This is the inner wall of a ring-shaped liquid nitrogen tank inside a vacuum chamber. It stands on a floor ring of 386 mm bore and meets a roof 337 mm higher; the outer wall's bore is 430 mm. Radial tubes pass through and are welded in. Their diameter, angle and height above the shell's foot are: 127, 0°, 71; 152.4, 180°, 176; 101.6, −107°, 61; 38.1, 73°, 77; 38.1, 127.5°, 26; 70, −75°, 48; 70, −136°, 56; 70, −45°, 141 mm. Nitrogen presses inward with up to 0.25 MPa at 77 K, the other face sees arsenic vapour, and the chamber is baked at 200 °C. Twelve a year.

304L stays tough at 77 K, welds tightly and can be electropolished. A 2 mm sheet rolled to 390 mm outside diameter sits flush with the floor ring's bore and leaves 20 mm for liquid. The hoop stress is 0.25 × 195 / 2 = 24 MPa, in compression. So thin a wall would buckle before it yields: without openings, at about 0.92 × 193,000 × (2 / 194)^2.5 / (337 / 194) = 1.1 MPa, over four times the load. The openings and any ovality take part of that margin.

The eight openings are bored after rolling. Cut in the flat, they would make the sheet bend unevenly, above all at the 12 mm bridge between the 101.6 mm tube and its 70 mm neighbour. Each hole is 0.2 mm larger than its tube, close enough for a fusion weld. The welded tubes then stiffen the edges that the holes have weakened. The lowest opening still leaves nearly 7 mm of metal above the floor weld.

CAD program (build123d, mm):

```python
"""Cryopanel inner shell."""

from collections import namedtuple
from math import cos, radians, sin, tan
from build123d import *

WELD_GAP = 0.2
STUBS = {25: 52, 40: 52, 63: 60, 100: 36, 160: 49}  # the tubes of the short ports, which are one piece with their flanges
MOUNT_Z = 1460
TRANSFER_Z, WAFER_Z = 1355, 1370
CRYO_R = (193, 217)
CRYO_WALL = 2
CRYO_Z = (1280, 1625)
CRYO_RING = 4
GUN_AZIMUTH, GUN_GRAZING = 73, 2.5  # the electron gun's direction, and how far it lies below the horizontal through the wafer, in degrees
GATE_X = 304
X = Vector(1, 0, 0)
Z = Vector(0, 0, 1)
CUT = Mode.SUBTRACT


def heading(azimuth, rise=0):
    """The unit vector at that angle from +x and above the horizontal."""
    return Vector(cos(radians(azimuth)) * cos(radians(rise)), sin(radians(azimuth)) * cos(radians(rise)), sin(radians(rise)))


def facing(origin, way):
    """A plane that looks that way, with its x level."""
    way = Vector(way).normalized()
    return Plane(origin, x_dir=X if abs(way.Z) > 0.9999 else Z.cross(way), z_dir=way)


Port = namedtuple("Port", "size face length")  # flange, its sealing plane looking outward, length of its tube


def port(size, start, way, reach, length=None):
    return Port(size, facing(Vector(start) + way * reach, way), length or STUBS[size])


WAFER_CENTRE = Z * WAFER_Z
SHELL_PORTS = {
    "transfer": port(160, Z * TRANSFER_Z, X, GATE_X, 76),
    "screen": port(100, Z * 1345, heading(GUN_AZIMUTH - 180), 270),
    "gun": port(40, WAFER_CENTRE, heading(GUN_AZIMUTH, -GUN_GRAZING), 290),
    "spare": port(63, Z * 1332, heading(-75), 296),
    "view": port(63, WAFER_CENTRE, heading(-45, 15), 303),
    "side view": port(63, Z * 1340, heading(-136), 296),
    "flux": port(40, Z * 1310, heading(127.5), 290),
    "roughing": port(40, Z * 1540, heading(110), 290),
}
CRYO_SLEEVES = [  # tube, length and the plane of the outer end
    (127, 36, facing((CRYO_R[1], 0, TRANSFER_Z), X)),
    (152.4, 42, facing((-CRYO_R[1], 0, MOUNT_Z), -X)),
    (101.6, 32, SHELL_PORTS["screen"].face.offset(CRYO_R[1] - 270)),
    (38.1, 26, facing(heading(GUN_AZIMUTH) * CRYO_R[1] + Z * round(WAFER_Z - CRYO_R[1] * tan(radians(GUN_GRAZING))), heading(GUN_AZIMUTH))),
    (38.1, 26, SHELL_PORTS["flux"].face.offset(CRYO_R[1] - 290)),
    (70, 28, SHELL_PORTS["spare"].face.offset(CRYO_R[1] - 296)),
    (70, 28, SHELL_PORTS["side view"].face.offset(CRYO_R[1] - 296)),
    (70, 28, facing(heading(-45) * CRYO_R[1] + Z * 1425, heading(-45))),
]


def discs(d, z0, z1, at=((0, 0),), plane=Plane.XY, bore=0, mode=Mode.ADD):
    """Round bosses or tubes at those points of the plane, from z0 to z1 along its normal."""
    with BuildSketch(plane.offset(z0)) as sketch:
        with Locations(*at):
            Circle(d / 2)
            if bore:
                Circle(bore / 2, mode=CUT)
    extrude(sketch.sketch, z1 - z0, dir=plane.z_dir, mode=mode)


def holes(d, z0, z1, at=((0, 0),), plane=Plane.XY):
    discs(d, z0, z1, at, plane, mode=CUT)


r = CRYO_R[0] + CRYO_WALL

foot = Z * (CRYO_Z[0] + CRYO_RING)
with BuildPart() as part:
    discs(2 * r, 0, CRYO_Z[1] - CRYO_Z[0] - 2 * CRYO_RING, bore=2 * (r - CRYO_WALL))
    for d, length, end in CRYO_SLEEVES:
        holes(d + WELD_GAP, -length - 5, 5, plane=Plane(end.origin - foot, end.x_dir, end.z_dir))

result = part.part
```
